Inside a lamp's metal cup, 48 mm across, one bracket has to stop the lamp holder from turning when a bulb is screwed in, give a nipple a flat seat, and carry the earth connection. From the underside of the cup's top, on its axis: the holder's neck is 8 mm across, and two pips 3.5 mm across and 1.1 mm high stand 8.5 mm each side of it, in line with the nipple. The nipple, 10 mm across, passes through the cup's side 20.5 mm down, its head 13 mm across flats on a 14 mm toothed washer. An M4 earth stud needs room for an 8 mm terminal eye beside the holder's body, which is 24 mm across. Lifting the lamp by its shade puts up to 4.7 N m on the nipple's joint, shared with the cup's wall. Yearly quantity 40,000.

One L-shaped strap does all three jobs: its top lies under the cup's roof and its leg runs down behind the nipple.

It is 14 mm wide, as wide as the toothed washer. The flat leg touches the round wall along its two edges, which gives the nipple a firm seat and presses metal to metal for the earth.

The material is 1.2 mm galvanised steel, DX51D: bare enough to conduct, protected against rust, and just thicker than the pips are high, so the pips never touch the cup. Their 3.7 mm holes stop the holder from turning.

The stud is clinched 16.4 mm from the axis, on the side away from the leg. The terminal's eye then clears the holder's body by 0.4 mm.

Stamping pierces every hole in the flat, and a single bend with a 1.2 mm inside radius finishes it. Both ends are rounded.

The part in CadQuery (millimetres):

```python
"""Socket strap."""

import math
import cadquery as cq

THREAD = 10
PLAY = 0.3
CUP_D = 50
CUP_SIDE_HOLE = 21.5
CUP_T = 1
STRAP_W, STRAP_T, STRAP_BEND, STRAP_LEG, STUD_X = 14, 1.2, 1.2, 29, -16.4  # the strap keys the socket, seats the nipple and carries the earth stud
SWITCH_NECK = 8
PIP_D, PIP_X = 3.5, 8.5
EARTH_D = 4

SWITCH_HOLE = SWITCH_NECK + PLAY
NIPPLE_HOLE = THREAD + PLAY
STRAP_X = math.sqrt((CUP_D / 2 - CUP_T) ** 2 - (STRAP_W / 2) ** 2)  # both edges of the strap's leg bite on the cup's wall
STRAP_END = STUD_X - 1.5 * EARTH_D
STRAP_HOLES = [(0, SWITCH_HOLE), (PIP_X, PIP_D + 0.2), (-PIP_X, PIP_D + 0.2), (STUD_X, EARTH_D)]

bend = STRAP_BEND + STRAP_T
strap = (
    cq.Workplane("XZ")
    .moveTo(STRAP_END, 0)
    .lineTo(STRAP_X - bend, 0)
    .tangentArcPoint((STRAP_X, -bend), relative=False)
    .lineTo(STRAP_X, -STRAP_LEG)
    .lineTo(STRAP_X - STRAP_T, -STRAP_LEG)
    .lineTo(STRAP_X - STRAP_T, -bend)
    .tangentArcPoint((STRAP_X - bend, -STRAP_T), relative=False)
    .lineTo(STRAP_END, -STRAP_T)
    .close()
    .extrude(STRAP_W / 2, both=True)
    .edges("(|Z and <X) or (|X and <Z)")
    .fillet(STRAP_W / 2 - 1)
)
for x, d in STRAP_HOLES:
    strap = strap.faces(">Z").workplane(origin=(0, 0, 0)).moveTo(x, 0).hole(d)

nipple_hole = (
    cq.Workplane("YZ")
    .center(0, CUP_T - CUP_SIDE_HOLE)
    .circle(NIPPLE_HOLE / 2)
    .extrude(CUP_D / 2)
)

result = strap.cut(nipple_hole)
```
